A light arm for fetching small objects ends in a fixed finger and a moving one. This part is the fixed half and also carries the jaw servo. Datum: centre of the roll horn's face, x outward, z toward the jaw's side.
- Roll horn: 19.95 across, four M3 threads on a 14 mm circle, with a centre screw head 5.7 across and 1.65 high. There is no second support.
- Jaw servo: shaft along y at x 24.4, z 20.2. The case spans z 30.3 to −14.9 and is 24.7 mm along x, with mounting faces at y ±16. Screw holes at x 24.4 ±10.25: z −8.8 on the horn side (+y), z −12.55 on the other. Its plug stands out of the −y face at x 14.7 to 23.5, z 4.3 to 8.
- The jaw's tip swings 82 mm from that shaft and, when shut, meets the fixed finger near z −8.
- Grip: up to 39 N at x 98 if the servo stalls.
- Every gram here loads the shoulder at full reach.
- 1000 a year, revised yearly. Indoors.

Weight matters most at the end of the arm, so this is a PLA print with only 15 % infill. A mould would not survive the yearly revisions. It prints on its back: the strands run along the finger, and the servo pocket opens upward.

The finger reaches x 106, about level with the jaw's tip. It tapers from 20 to 12 mm in width and also in depth, because the bending falls toward the tip. At 39 N the worst section, at x 67, is 16.5 × 11.8 mm: 39 × 31 / 383 mm³ = 3.2 MPa, taken as solid. The gripping face is stepped.

A 24 mm boss with a recess 0.8 mm deep centres on the roll horn. The four M3 screws go in from inside, before the servo covers them. The wall between servo and finger stops at z −9, so a driver can reach them.

The servo slides in from the jaw's side and is held by four small screws.

The part in CadQuery (millimetres):

```python
"""Gripper body."""

import math
import cadquery as cq

JAW_X, JAW_Z = 24.4, 20.2
SERVO_NOSE = 10.1
SERVO_TAIL = 35.1
SERVO_W = 24.7
SERVO_DECK = 16
TOP_RIDGE = (33, 14, 17.2)  # to, width, height
REAR_RIDGE = (30, 18.3, 17.8)
MOUNT_PITCH = 20.5
MOUNT_NOSE = 8.3
MOUNT_TOP = 29
MOUNT_REAR = 32.75
HORN_PCD = 14
HORN_FACE = 19.2
HORN_PLATE = 2.5
M3_POCKET = 4.8
M3_LENGTH = 6
M3_CLOSE = 3.2
HORN_SEAT = HORN_FACE - HORN_PLATE + M3_LENGTH
SMALL_CLEAR = 2.2
SMALL_POCKET = 4.2
SMALL_SEAT = 19.5  # a servo screw's head, from the servo's middle: 4.5 of thread in the case
FIT = 0.15  # a side, where the servo slides in
DECK_PLAY = 0.2  # behind a servo, whose horn side is screwed down first
LEAD_IN = 0.5
SEAT_D = 20.3
SEAT_DEPTH = 0.8
WAY_W, WAY_DEPTH = 6.1, 1.9
SOFT = 1  # radius of small edges
GRIP_BOSS_D, GRIP_PLATE, GRIP_UNDER, GRIP_END, GRIP_HALF, GRIP_BACK, GRIP_FRONT, GRIP_EDGE = 24, 5.5, 11.9, 40, 22.5, -34, 31, 3
GRIP_PLAN = [(GRIP_HALF, GRIP_FRONT), (GRIP_HALF, -19), (11, GRIP_BACK), (-11, GRIP_BACK), (-GRIP_HALF, -19), (-GRIP_HALF, GRIP_FRONT)]  # y, z
CHEEK_Z = 3.4
GRIP_SIDE = [(GRIP_PLATE, GRIP_FRONT + 1), (GRIP_UNDER, GRIP_FRONT + 1), (GRIP_UNDER, 14), (16, 14), (16, 9), (13.5, 9), (13.5, CHEEK_Z), (30, CHEEK_Z), (GRIP_END, -5),
             (GRIP_END, GRIP_BACK - 1), (GRIP_PLATE, GRIP_BACK - 1)]
GRIP_MOUTH = -9  # the wall between servo and finger stops here, so that a driver reaches the horn screws
FINGER_ROOT, FINGER_TIP, FINGER_ROOT_W, FINGER_TIP_W = 37, 106, 20, 12
FINGER = [(FINGER_ROOT, -13.5), (67, -13.5), (67, -11.8), (86, -11.8), (86, -10.1), (96, -10.1), (96, -8.25), (102.3, -8.25), (FINGER_TIP, -9.2), (FINGER_TIP, -14), (FINGER_ROOT, GRIP_BACK)]

HORN_GRID = HORN_PCD / math.sqrt(2)
SERVO_6 = cq.Plane(origin=(JAW_X, 0, JAW_Z), xDir=(0, 0, 1), normal=(0, 1, 0))


finger_plan = (
    cq.Workplane("XY")
    .polyline([(FINGER_ROOT, FINGER_ROOT_W / 2), (FINGER_TIP, FINGER_TIP_W / 2), (FINGER_TIP, -FINGER_TIP_W / 2), (FINGER_ROOT, -FINGER_ROOT_W / 2)])
    .close()
    .extrude(GRIP_BACK)
    .edges("|Z and >X")
    .fillet(3)
)
finger = (
    cq.Workplane("XZ", origin=(0, FINGER_ROOT_W / 2, 0))
    .polyline(FINGER)
    .close()
    .extrude(FINGER_ROOT_W)
    .edges(cq.selectors.NearestToPointSelector((FINGER_TIP, 0, -14)))
    .fillet(3)
    .intersect(finger_plan)
)

grip_side = (
    cq.Workplane("XZ", origin=(0, GRIP_HALF, 0))
    .polyline(GRIP_SIDE)
    .close()
    .extrude(2 * GRIP_HALF)
    .edges(cq.selectors.NearestToPointSelector((16, 0, 14)))
    .fillet(1.5)
    .edges(cq.selectors.NearestToPointSelector((GRIP_END, 0, -5)))
    .fillet(2)
)
body = (
    cq.Workplane("YZ", origin=(GRIP_PLATE, 0, 0))
    .polyline(GRIP_PLAN)
    .close()
    .extrude(GRIP_END - GRIP_PLATE)
    .edges("|X and (not >Z)")
    .fillet(5)
    .edges("|X and >Z")
    .fillet(8)
    .faces("<X or >X")
    .edges()
    .fillet(GRIP_EDGE)
    .intersect(grip_side)
    .union(finger)
)
boss = cq.Workplane("YZ", origin=(-SEAT_DEPTH, 0, 0)).circle(GRIP_BOSS_D / 2).extrude(GRIP_PLATE + SEAT_DEPTH)
body = body.union(boss).edges(cq.selectors.NearestToPointSelector((GRIP_PLATE, 0, 0))).fillet(SOFT)

# the servo's room with grooves for its ridges, open along the way it slides in
room = (
    cq.Workplane(SERVO_6)
    .workplane(offset=SERVO_DECK)
    .moveTo(-SERVO_TAIL - FIT, 0)
    .rect(SERVO_TAIL + FIT + SERVO_NOSE, SERVO_W + 2 * FIT, centered=(False, True))
    .extrude(-2 * SERVO_DECK - DECK_PLAY)
)
body = body.cut(room)
for (tail, width, height), way in ((TOP_RIDGE, 1), (REAR_RIDGE, -1)):
    groove = (
        cq.Workplane(SERVO_6)
        .moveTo(-tail - 2 * FIT, 0)
        .rect(tail + 2 * FIT + SERVO_NOSE, width + 2 * FIT, centered=(False, True))
        .extrude(way * (height + 2 * FIT))
    )
    body = body.cut(groove)
lead_in = (
    cq.Workplane(cq.Plane(origin=(JAW_X, 0, CHEEK_Z), xDir=(1, 0, 0), normal=(0, 0, -1)))
    .rect(SERVO_W + 2 * FIT + 2 * LEAD_IN, 2 * (SERVO_DECK + LEAD_IN))
    .extrude(2 * LEAD_IN, taper=45)
)
body = body.cut(lead_in)

mouth = (
    cq.Workplane("XZ", origin=(0, SERVO_DECK, 0))
    .moveTo(JAW_X, GRIP_MOUTH)
    .rect(GRIP_END - JAW_X, JAW_Z - GRIP_MOUTH, centered=False)
    .extrude(2 * SERVO_DECK + DECK_PLAY)
)
# the locating tab stands on the -y side only
tab_side = (
    cq.Workplane("XZ")
    .moveTo(GRIP_UNDER, CHEEK_Z)
    .rect(JAW_X - GRIP_UNDER, JAW_Z - CHEEK_Z, centered=False)
    .extrude(-GRIP_HALF)
)
body = body.cut(mouth).cut(tab_side)

# clearance holes and head pockets for the small screws in the servo's tail
for way, mount in ((1, MOUNT_TOP), (-1, MOUNT_REAR)):
    places = [(-mount, -MOUNT_PITCH / 2), (-mount, MOUNT_PITCH / 2)]
    clearance = (
        cq.Workplane(SERVO_6)
        .workplane(offset=way * SERVO_DECK)
        .pushPoints(places)
        .circle(SMALL_CLEAR / 2)
        .extrude(way * (SMALL_SEAT - SERVO_DECK))
    )
    pockets = (
        cq.Workplane(SERVO_6)
        .workplane(offset=way * SMALL_SEAT)
        .pushPoints(places)
        .circle(SMALL_POCKET / 2)
        .extrude(way * GRIP_HALF)
    )
    body = body.cut(clearance).cut(pockets)
nose_hole = (
    cq.Workplane(SERVO_6)
    .workplane(offset=-SERVO_DECK)
    .pushPoints([(-MOUNT_NOSE, -MOUNT_PITCH / 2)])
    .circle(SMALL_CLEAR / 2)
    .extrude(-GRIP_HALF)
)
body = body.cut(nose_hole)

# seat of the roll horn, screwed from inside
body = body.cut(cq.Workplane("YZ").circle(SEAT_D / 2).extrude(-SEAT_DEPTH))
body = body.faces("<X").edges().chamfer(2 * FIT)
body = body.cut(cq.Workplane("YZ").circle(WAY_W / 2).extrude(WAY_DEPTH))
horn_holes = (
    cq.Workplane("YZ")
    .rarray(HORN_GRID, HORN_GRID, 2, 2)
    .circle(M3_CLOSE / 2)
    .extrude(M3_LENGTH)
)
horn_pockets = (
    cq.Workplane("YZ", origin=(HORN_SEAT - HORN_FACE, 0, 0))
    .rarray(HORN_GRID, HORN_GRID, 2, 2)
    .circle(M3_POCKET / 2)
    .extrude(JAW_X)
)
body = body.cut(horn_holes).cut(horn_pockets)

result = body
```
